The head of a vertical linear module has a window, 27 mm wide, through which a fitter reaches a locknut and a coupling. Its lid also holds down the upper end of the module's dust cover. Take the head's lower edge and centre line as datum: the front is flat and 58 mm wide up to 44 mm, where it steps forward by 4 mm, and the window runs from 18 to 43 mm. The dust cover lies flush in the front up to 13 mm, with two 3.4 mm holes 11.5 to each side at 8 mm, over M3 threads. Two more M3 threads are 18 to each side at 35 mm. Nothing loads the lid but its screws, and it should leave a smooth front that catches no sleeve or cable. Make 120 a year.

A flat plate does both jobs, so it is laser cut from 5052-H32 sheet, countersunk and chamfered, and anodised.

At 4 mm it fills the step in the head and comes flush with the face above. That thickness also takes countersunk M3 heads, about 1.7 mm deep, with more than 2 mm of metal below them, so no screw stands out. The lid is as wide as the head, so their sides are flush: at 52 mm it would leave 3 mm of the head's step bare on each side, and its sides would stand 4 mm proud there, where a sleeve or cable can catch. A square lower edge would stand 4 mm proud of the front too, so it is chamfered 3 mm at 45°, and a sleeve or cable slides up and over it. Only 1 mm of square edge stays below the chamfer, so that it isn't sharp. The chamfer ends 1.6 mm short of the lower screws' countersinks.

The lid is 58 mm wide and 43.5 mm high. It starts at the head's lower edge, stops 0.5 mm short of the step, and laps the window by 15.5 mm on each side. The two lower screws pass through the dust cover's holes and clamp it. The upper two sit further apart, beside the window. Four screws off and the locknut and coupling are open. The corners are rounded to 1 mm.

CAD program (CadQuery, mm):

```python
"""Z lid. y counts from the module's lower end, so the head's lower edge is at y = 429; z = 0 lies on the head's front."""

import cadquery as cq

CLEAR = {2.5: 2.9, 3: 3.4, 4: 4.5, 5: 5.5, 6: 6.6}
Z_END = 429
Z_STEP = 473
Z_COVER_SCREW_X = 11.5
Z_COVER_SCREWS_Y = (8.5, 437)
Z_LID_W, Z_LID_T, Z_LID_SCREW = 58, 4, (18, 464)  # as wide as the head
Z_LID_CHAMFER = 3  # on the lower front edge, so that nothing catches there


def both(x):
    return (-x, x)


def countersunk(workplane, size, points):
    """For ISO 10642 heads."""
    return workplane.pushPoints(points).cskHole(CLEAR[size], 2 * 1.12 * size, 90)


def z_lid_screws():
    return [(s * x, y) for x, y in ((Z_COVER_SCREW_X, Z_COVER_SCREWS_Y[1]), Z_LID_SCREW) for s in both(1)]


lid = (
    cq.Workplane("XY", origin=(0, (Z_END + Z_STEP - 0.5) / 2, 0))
    .rect(Z_LID_W, Z_STEP - 0.5 - Z_END)
    .extrude(Z_LID_T)
    .edges("|Z")
    .fillet(1)
)
lid = countersunk(lid.copyWorkplane(cq.Workplane("XY", origin=(0, 0, Z_LID_T))), 3, z_lid_screws())

# The chamfer is cut by a wedge that runs 1 mm past the lid
wedge = (
    cq.Workplane("YZ")
    .polyline([
        (Z_END - 1, Z_LID_T - Z_LID_CHAMFER - 1),
        (Z_END + Z_LID_CHAMFER + 1, Z_LID_T + 1),
        (Z_END - 1, Z_LID_T + 1),
    ])
    .close()
    .extrude(Z_LID_W / 2 + 1, both=True)
)

result = lid.cut(wedge)
```
